We need the mount between a picking arm and the cart's deck frame. Datum: the arm's vertical axis, x outboard.

Below, it stands on four metal sleeves, 16 mm across, at x = ±50 and y = ±72 mm. M6 slot nuts lie in the profile under them. The sleeves are 5 mm high, and the deck sheet lies loose round them. The deck's edge is at x = 65, and nothing may stick out past it.

Above, the arm's base flange is 126 mm across and 8 mm thick. It takes five M5 screws from above on a 110 mm circle, the first at x = 55, y = 0. The arm must come off without disturbing the mount.

The arm's shoulder can throw 107 N m at it in any direction. The air is humid and fruit juice drips. Quantity: 20 a year.

The arm must come off by itself, so the plate holds the M5 threads, and its own fixing lies outside the flange. The four M6 holes are 88 mm from the axis and the flange ends at 63, so their heads stay accessible. They are countersunk, which keeps the top flat.

The plate is 12.7 mm of 6061-T6. An M5 x 20 screw through the 8 mm flange then has 12 mm of thread in aluminium. Bending is mild: 107 N m across the 130 mm width, less a thread hole, gives about 32 MPa.

At 130 x 170 mm it is flush with the deck's edge and covers all four sleeves. It touches only these, so the loose deck sheet is never squeezed.

The outline is laser cut. Holes, countersinks and threads follow on the mill, and the plate is then tumbled.

CAD program (CadQuery, mm):

```python
"""Arm plate. The origin is on the arm's axis, at the underside; x points inboard, half a turn from the brief's x."""

import cadquery as cq

CLEAR = {2.5: 2.9, 3: 3.4, 4: 4.5, 5: 5.5, 6: 6.6, 8: 9}  # clearance holes
SUNK = {3: 6.8, 4: 9, 6: 13.5}  # countersinks for ISO 10642
ARM_PLATE, ARM_PLATE_T, ARM_PLATE_BOLTS = (130, 170), 12.7, (100, 144)
BASE_PCD = 110
BASE_BOLTS = 5

result = (
    cq.Workplane("XY")
    .box(*ARM_PLATE, ARM_PLATE_T, centered=(True, True, False))
    .edges("|Z")
    .fillet(8)
    .faces(">Z")
    .workplane()
    .rarray(*ARM_PLATE_BOLTS, 2, 2)
    .cskHole(CLEAR[6], SUNK[6], 90)
    .faces(">Z")
    .workplane(origin=(0, 0, ARM_PLATE_T))
    .polarArray(BASE_PCD / 2, 180, 360, BASE_BOLTS)
    .hole(5)
)
```
